Inside a robot's elbow a belt pulley must drive a hollow reducer some distance ahead of it, while cables pass through the middle. This shaft links the two. Distances start at the reducer's input face.

- Reducer input: 46 mm outside, six M3 threads on a 39.5 mm circle.
- Ball bearing 30 × 42 × 7 at 156.5 to 163.5 mm; its outer ring slides in its housing.
- Pulley: 30 mm bore, from 167 to 185 mm; its own M4 set screw keeps it from sliding along the shaft.
- A cable tube of 19.05 mm outside runs through the shaft and doesn't turn with it.
- Torque 1.7 N m at peak; speed 4,930 rpm; belt force about 80 N.
- 300 a year.

Torque is small here; speed and the tube set the shape. A 21 mm bore leaves about 1 mm round the cable tube. It is drilled from both ends, as the shaft is 188.5 mm long.

I turn it from C45 on the tailstock. At the reducer a 52 mm flange has a 46 mm recess, 3 deep, that centres it on the input, and six holes for M3 screws. The body is 33 mm thick, which keeps the screw heads just clear and gives the bearing a shoulder. The bearing's seat is 0.01 mm over 30, for a light press, and the pulley's seat 0.02 under, so that it slides on.

A key drives the pulley. The wall is only 4.5 mm there, so I use a 5 mm key with a 3 mm deep slot, which leaves 1.5 mm of metal. At 1.7 N m the key carries about 113 N.

CAD program (build123d, mm):

```python
"""J4 shaft, along z toward the pulley. The reducer's input face lies at z = -154.5."""

import math
from typing import NamedTuple
from build123d import *

WAYS = {"+X": (1, 0, 0), "-X": (-1, 0, 0), "+Y": (0, 1, 0), "-Y": (0, -1, 0), "+Z": (0, 0, 1), "-Z": (0, 0, -1)}
PITCH = {3: 0.5, 4: 0.7, 5: 0.8, 6: 1, 8: 1.25, 10: 1.5, 12: 1.75, 16: 2}  # ISO metric coarse
CLEAR = {3: 3.4, 4: 4.5, 5: 5.5, 6: 6.6, 8: 9, 10: 11, 12: 13.5, 16: 18}  # ISO 273, medium
DRILL_POINT = 0.3  # length of a 118 degree point, in diameters
LEAD_IN = 0.5  # chamfer of bores, spigots and shaft ends
TIGHT = 0.01


def seat(way, at, u=0, v=0, turn=0):
    """A place on the face that looks along way; u and v lie on the other two axes, in the order x, y, z."""
    origin = {"X": (at, u, v), "Y": (u, at, v), "Z": (u, v, at)}[way[1]]
    return Plane(origin, WAYS["+Y" if way[1] == "X" else "+X"], WAYS[way]).location * Rot(0, 0, turn)


def polar(r, angle, centre=(0, 0)):
    return centre[0] + r * math.cos(math.radians(angle)), centre[1] + r * math.sin(math.radians(angle))


def circle_of(count, across, start=0, centre=(0, 0)):
    return [polar(across / 2, start + 360 * k / count, centre) for k in range(count)]


class Holes(NamedTuple):
    """Like holes in the face that looks along way. kind: drill, sink (countersunk), tap, ream, step (flat floor) or bore (flat floor, with a lead-in)."""

    kind: str
    way: str
    at: float
    points: list
    d: float
    depth: float
    thru: bool = False
    spot: tuple = None  # diameter and height of the spot face or counterbore above the face
    fine: float = None  # pitch of a fine thread

    @property
    def pitch(self):
        return self.fine or PITCH[self.d]

    @property
    def pilot(self):
        """Diameter and full depth of what is drilled."""
        if self.kind == "tap":
            return round(self.d - self.pitch + 0.001, 1), self.depth + math.ceil(5 * self.pitch) / 2
        return (round(self.d - 0.2, 1), self.depth + 1) if self.kind == "ream" else (self.d, self.depth)

    @property
    def sunk(self):
        """Diameter of the countersink for an ISO 10642 head."""
        return 2.24 * next(m for m in CLEAR if CLEAR[m] == self.d) + 0.1

    def places(self):
        return [seat(self.way, self.at, *point) for point in self.points]

    def section(self):
        r, (pilot, deep) = self.d / 2, self.pilot
        mouth = {"bore": LEAD_IN, "sink": self.kind == "sink" and self.sunk / 2 - r}.get(self.kind, 0)
        line = [(r + mouth, 0), (r, -mouth), (r, -self.depth)]
        if self.thru or self.kind in ("bore", "step"):
            line += [(0, -self.depth)]
        else:
            line += [(pilot / 2, -self.depth), (pilot / 2, -deep), (0, -deep - DRILL_POINT * pilot)]
        top = [(0, self.spot[1]), (self.spot[0] / 2, self.spot[1]), (self.spot[0] / 2, 0)] if self.spot else [(0, 0)]
        return list(dict.fromkeys(top + line))

    def threads(self):
        return [{"male": False, "d": self.d, "pitch": self.pitch, "from": list(p.position), "to": list((p * Pos(0, 0, -self.depth)).position)} for p in self.places()]


class Turned(NamedTuple):
    """A round piece along z from start: its outside and its bore as steps (diameter, up to z)."""

    start: float
    outside: list
    bore: list = ()
    edge: float = LEAD_IN

    def line(self, inside=False):
        """The outside or the bore as (r, z) upward, its corners chamfered."""
        steps = self.bore if inside else self.outside
        into, out, low = (-1 if inside else 1), [], self.start
        for k, (d, high) in enumerate(steps):
            breaks = []
            for other in (steps[k - 1] if k else None, steps[k + 1] if k + 1 < len(steps) else None):
                rise = into * (d - other[0]) / 2 if other else math.inf
                breaks.append(round(min(self.edge, rise / 3, (high - low) / 3), 1) if rise > 0 and d else 0)
            a, b = breaks
            out += [(d / 2 - into * a, low), (d / 2, low + a), (d / 2, high - b), (d / 2 - into * b, high)]
            low = high
        return list(dict.fromkeys(out)) or [(0, self.start), (0, self.end)]

    @property
    def end(self):
        return self.outside[-1][1]

    def section(self):
        return self.line() + self.line(inside=True)[::-1]


def spun(points):
    """The solid about z whose half section runs through (r, z), or (r, z, radius) at a rounded corner."""
    with BuildPart() as body:
        with BuildSketch(Plane.XZ) as half:
            Polygon(*[p[:2] for p in points], align=None)
            for r, z, radius in (p for p in points if len(p) > 2):
                fillet(half.vertices().sort_by_distance((r, z, 0))[0], radius)
        revolve(axis=Axis.Z)
    return body.part


def prism(sketch, axis, start, end, draft=0, edge=0):
    """A sketch carried along an axis from start to end, narrowing by draft; edge rounds its far rim."""
    plane = {"X": Plane.YZ.offset(start), "Y": Plane.XZ.offset(-start), "Z": Plane.XY.offset(start)}[axis]
    with BuildPart() as body:
        extrude(sketch, amount=abs(end - start), dir=(0, 0, 1), taper=draft)
        if edge:
            fillet(body.faces().sort_by(Axis.Z)[-1].edges(), edge)
        if (end > start) == (axis == "Y"):
            mirror(body.part, Plane.XY, mode=Mode.REPLACE)
    return body.part.moved(plane.location)


def cut_holes(*patterns):
    for pattern in patterns:
        tool = spun(pattern.section())
        with Locations(*pattern.places()):
            add(tool, mode=Mode.SUBTRACT)


def turned_piece(shape, *patterns):
    with BuildPart() as piece:
        add(spun(shape.section()))
        cut_holes(*patterns)
    return piece.part


BELT_Z = 23  # from a motor's flange to the middle of its belt
KEYS = {8: (2, 8, 1.2, 1), 9: (3, 8, 1.8, 1.4), 10: (3, 8, 1.8, 1.4), 14: (5, 16, 3, 2.3), 19: (6, 25, 3.5, 2.8), 30: (5, 16, 3, 2.3)}


def key_place(shaft, z):
    """The floor of a keyway on the shaft's +x side."""
    return seat("+X", shaft / 2 - KEYS[shaft][2], 0, z, 90)


def shaft_keyway(shaft, z):
    with BuildSketch() as slot:
        SlotOverall(KEYS[shaft][1], KEYS[shaft][0])
    with Locations(key_place(shaft, z)):
        add(prism(slot.sketch, "Z", 0, KEYS[shaft][2]), mode=Mode.SUBTRACT)


ELBOW_REAR = 2
NOSE_X = -188
HOLLOW_IN = 33.5
HOLLOW_IN_SCREWS = circle_of(6, 39.5)
J4_IN = NOSE_X + HOLLOW_IN  # the reducer's input face
J4_BELT_X = ELBOW_REAR + BELT_Z
J4_SHAFT_D = 30
J4_SHAFT = Turned(J4_IN - 3, [(52, J4_IN + 6), (33, ELBOW_REAR), (J4_SHAFT_D + TIGHT, ELBOW_REAR + 7), (J4_SHAFT_D - 0.02, J4_BELT_X + 6)], [(46, J4_IN), (21, J4_BELT_X + 6)])
J4_SHAFT_HOLES = Holes("drill", "-Z", J4_IN, HOLLOW_IN_SCREWS, CLEAR[3], 6, True)
J4_KEY_X = ELBOW_REAR + 19

with BuildPart() as shaft:
    add(turned_piece(J4_SHAFT, J4_SHAFT_HOLES))
    shaft_keyway(J4_SHAFT_D, J4_KEY_X)

result = shaft.part
```
